Two small lasers show the therapist where a robot's shoulder axes run, so that the patient can be seated to suit. I need the part that holds one; 200 a year.

The laser is a cylinder 8 mm across and 13 long, with two thin wires at its rear. It must point square out of a flat aluminium face, on the axis, and stay there for good. In that face are two M3 threads 32 mm apart, centred on the axis, and between them a way for the wires at least 6.5 mm wide. One of the two faces is a wall only 4 mm thick, so the screws may go no deeper. The patient's shoulder and the therapist's hands come close: keep it low, without sharp edges, and shield the lens from knocks. There's no load beyond that.

The beam must stand square to the face, so seat and bore are turned from bar on one axis. 6061 is light, machines cleanly and is anodised.

A flange 44 mm across and 8 thick spans the screws. Their heads lie in counterbores 3.5 mm deep, so an M3 × 8 reaches 3.5 mm into the thread and stays within the 4 mm wall. A 24 mm boss rises to 15 mm in all and guides the laser over its whole length.

The bore is 8.05 mm, a gap for adhesive that leaves hardly any tilt. It ends 1 mm above the mounting face, where a 5 mm hole lets the wires through and leaves a ledge for the laser. The lens then sits 1 mm below the rim, out of reach of a knock. Flange and boss have 1 mm chamfers for hands and shoulders.

CAD program (FreeCAD, mm):

```python
"""Laser holder."""

import math
import FreeCAD as App
import Part
from FreeCAD import Vector

CLEAR = {2: 2.4, 2.5: 2.9, 3: 3.4, 4: 4.5, 5: 5.5, 6: 6.6, 8: 9, 10: 11}
COUNTERBORE = {2: 4.3, 2.5: 5.2, 3: 6.5, 4: 8, 5: 10, 6: 11, 8: 15}
GLUE_GAP = 0.05
LEAD_IN = 0.5
LASER = dict(d=8, length=13, holder=44, screws=32)
UP = Vector(0, 0, 1)


def polar(r, angle):
    return r * math.cos(math.radians(angle)), r * math.sin(math.radians(angle))


def circle_of(pcd, count, start=0):
    return [polar(pcd / 2, start + 360 * k / count) for k in range(count)]


def at_z(spots, z):
    return [Vector(x, y, z) for x, y in spots]


def disc(d, z0, z1, at=(0, 0)):
    return Part.makeCylinder(d / 2, z1 - z0, Vector(*at, z0))


def bore(part, spots, out, d, depth):
    """Holes that begin at the spots, in a face that looks toward out."""
    return part.cut([Part.makeCylinder(d / 2, depth, spot, out * -1) for spot in spots])


def counterbored(part, spots, out, d, depth, sunk):
    part = bore(part, spots, out, CLEAR[d], depth)
    return bore(part, spots, out, COUNTERBORE[d], sunk)


def ease(part, *rims, size=LEAD_IN):
    """Chamfers the round edges given as (diameter, z)."""
    edges = [
        e for e in part.Edges
        if isinstance(e.Curve, Part.Circle) and e.isClosed()
        and any(abs(2 * e.Curve.Radius - d) < 1e-3 and abs(e.Curve.Center.z - z) < 1e-3 for d, z in rims)
    ]
    return part.makeChamfer(size, edges)


part = disc(LASER["holder"], 0, 8)
part = part.fuse(disc(24, 8, LASER["length"] + 2)).removeSplitter()
part = part.cut(disc(LASER["d"] + GLUE_GAP, 1, LASER["length"] + 2))
part = part.cut(disc(5, 0, 1))
part = ease(part, (LASER["holder"], 8), (24, LASER["length"] + 2), size=1)
part = ease(part, (LASER["d"] + GLUE_GAP, LASER["length"] + 2))
part = counterbored(part, at_z(circle_of(LASER["screws"], 2), 8), UP, 3, 8, 3.5)

result = part
Part.show(result)
```
